A mudguard over each front wheel of a small site machine needs a side plate to hold it on the chassis.

- Datum: the wheel's centre, y rearward and z up. The chassis flank is flat, and the tyre's side runs only 12.5 mm from it.
- The guard is a strip of 1.7 kg, 160 mm wide. Its underside runs from (-70, 230) level to (110, 230), then down to (205, 95), with a bend of 100 mm radius.
- The flank has two 9 mm holes, at (60, 73) and (170, 73).
- The axle tube, 56 mm across, comes out at the centre.
- Mud, water and vibration; no one stands on it.
- One plate serves each wheel, 120 a year, and left and right should be the same piece.

Only 12.5 mm lies between flank and tyre, so the cheek has to be a thin flat plate. At 4 mm it leaves 8.5 mm to the tyre, enough for low button-headed M8 screws. The load is just the guard's weight.

I laser-cut it from S355. Its upper and rear edges follow the guard's underside exactly, with the 100 mm curve at the knee. The guard therefore lies on the cheek along that whole line while it is welded.

The lower edge is at z = 50, which clears the axle tube by 22 mm. The front is cut back from the guard's tip to y = -15, with a 40 mm radius in the corner.

Two 9 mm holes match those in the flank. With no bends and no threads the plate can be turned over, so one cut shape fits both sides.

The part in CadQuery (millimetres):

```python
"""Fender cheek, drawn in (y, z) with z from the floor: the wheel's centre lies at (0, 205)."""

import cadquery as cq

CLEAR = {3: 3.4, 4: 4.5, 5: 5.5, 6: 6.6, 8: 9, 10: 11, 12: 13.5, 16: 17.5}  # ISO 273, medium
FENDER_LINE = [(-70, 435), (110, 435), (205, 300)]
FENDER_BEND = 100
FENDER_SCREWS = [(60, 278), (170, 278)]
FENDER_T = 4


def corner(x, y):
    """The upright edge at a corner of the outline."""
    return cq.selectors.NearestToPointSelector((x, y, FENDER_T / 2))


front, knee, rear = FENDER_LINE
part = (
    cq.Workplane("XY")
    .polyline([(-15, 255), (rear[0], 255), rear, knee, front, (-15, 350)])
    .close()
    .extrude(FENDER_T)
    .edges(corner(-15, 255))
    .fillet(8)
    .edges(corner(rear[0], 255))
    .fillet(8)
    .edges(corner(*knee))
    .fillet(FENDER_BEND)
    .edges(corner(-15, 350))
    .fillet(40)
    .faces(">Z")
    .workplane(origin=(0, 0, 0))
    .pushPoints(FENDER_SCREWS)
    .hole(CLEAR[8])
)

result = part
```
